- One of the two supports of a robot's swinging wrist body, and the way in for its motor's leads.
- Datum: the wrist centre, x outward along the swing axis.
- Body: side face at x = 32, with a 50 mm bore and four M4 threads, 8.5 deep, on a 58 mm circle, 25 degrees above and below the middle on both sides.
- Bearing: 70 x 90 x 10, from x = 39.5 to 49.5. It goes on once this part is screwed to the body, and before the drum.
- Shaft seal for 70 mm, from x = 34 to 39. It is already in the housing when this part is pushed in from outside.
- A drum for the leads, 68 mm across, lies on the outer end, with two M3 screws on the 58 mm circle at 90 and 270 degrees.
- Leads and plugs need 40 mm of free bore.
- 170 N radial, 475 degrees a second, dusty; 40 a year.

Seal lip and bearing both want 70 mm, so one ground-smooth diameter of 69.97 mm serves both, from x = 33.5 to the outer end. The 0.03 mm of play takes the compound that bonds the bearing's ring. The lip would wear a track in aluminium, so the part is turned from C45. Untreated, that steel is soft, about 200 HB, and with dust under the lip it wears too; a lip in dust wants about 55 HRC. So the band from x = 33.5 to 39.5 is induction-hardened to 55 HRC, 1 mm deep, and the whole diameter is ground to size after that. The screw holes pass 3.7 mm under the surface, clear of the hard layer.

It is pushed through a seal that is already in place. A taper from 68 mm to full size over the first 1.5 mm opens the lip without cutting it.

A 4 mm pilot of 49.96 mm centres it in the body. The bore is 46 mm, more than the leads need, so that fingers or pliers can reach the plugs. That leaves 2 mm of wall at the pilot, which only centres.

Four M4 screws go in from the outer end, with their heads sunk 4.5 mm, so the lead drum lies flat over them. Two M3 threads between them hold the drum.

The part in CadQuery (millimetres):

```python
"""Trunnion. The swing axis, x in the brief, is z here; z = 0 is the wrist centre."""

import math
import cadquery as cq

PITCH = {3: 0.5, 4: 0.7, 5: 0.8, 6: 1.0, 8: 1.25, 10: 1.5, 12: 1.75, 16: 1.5, 20: 1.5}
TAP_DRILL = {3: 2.5, 4: 3.3, 5: 4.2, 6: 5.0, 8: 6.8, 10: 8.5, 12: 10.2, 16: 14.5, 20: 18.5}
CLEAR = {3: 3.4, 4: 4.5, 5: 5.5, 6: 6.6, 8: 9.0, 10: 11.0, 12: 13.5}
DRILL_POINT = 0.3  # of the diameter
SLIP = 0.04  # play of pilots and bonded seats
BOND = 0.03  # play of bonded bearing rings, and of a dowel in its slot


def circle_of(pcd, n, start=0.0):
    return [(pcd / 2 * math.cos(a), pcd / 2 * math.sin(a)) for a in (math.radians(start + 360 * k / n) for k in range(n))]


def spun(profile):
    """A solid of revolution about z, from (diameter, height) corners."""
    return cq.Workplane("XZ").polyline([(d / 2, z) for d, z in profile]).close().revolve(360, (0, 0), (0, 1))


def tapped(d, depth):
    """The cutter of a tapped hole, down from z = 0: the thread, then the drill and its point."""
    core, deep = TAP_DRILL[d], depth + 2 * PITCH[d]
    return spun([(0, 0), (d, 0), (d, -depth), (core, -depth), (core, -deep), (0, -deep - DRILL_POINT * core)])


CHEEK_SEAT = 39.5
CHEEK_BEARING = (70, 90, 10)
BODY_HALF = 32
TRUNNION_PILOT, TRUNNION_BORE, TRUNNION_END = 50, 46, CHEEK_SEAT + CHEEK_BEARING[2]
TRUNNION_SCREWS = circle_of(58, 2, 25) + circle_of(58, 2, -25)
# The seal's track, from z = 33.5 to 39.5, is induction-hardened to 55 HRC before the outside is ground
TRUNNION_OUT = [(TRUNNION_PILOT - 1, BODY_HALF - 4), (TRUNNION_PILOT - SLIP, BODY_HALF - 3.5), (TRUNNION_PILOT - SLIP, BODY_HALF), (CHEEK_BEARING[0] - 2, BODY_HALF),
                (CHEEK_BEARING[0] - BOND, BODY_HALF + 1.5), (CHEEK_BEARING[0] - BOND, TRUNNION_END - 0.5), (CHEEK_BEARING[0] - 1, TRUNNION_END)]
TRUNNION_IN = [(TRUNNION_BORE, BODY_HALF - 4), (TRUNNION_BORE, TRUNNION_END - 1), (TRUNNION_BORE + 2, TRUNNION_END)]
DRUM_TAPS = circle_of(58, 2, 90)

trunnion = (
    spun(TRUNNION_OUT + TRUNNION_IN[::-1])
    .faces(">Z").workplane(origin=(0, 0, TRUNNION_END))
    .pushPoints(TRUNNION_SCREWS)
    .cboreHole(CLEAR[4], 7.5, 4.5)
)
for x, y in DRUM_TAPS:
    trunnion = trunnion.cut(tapped(3, 7).translate((x, y, TRUNNION_END)))

result = trunnion
```
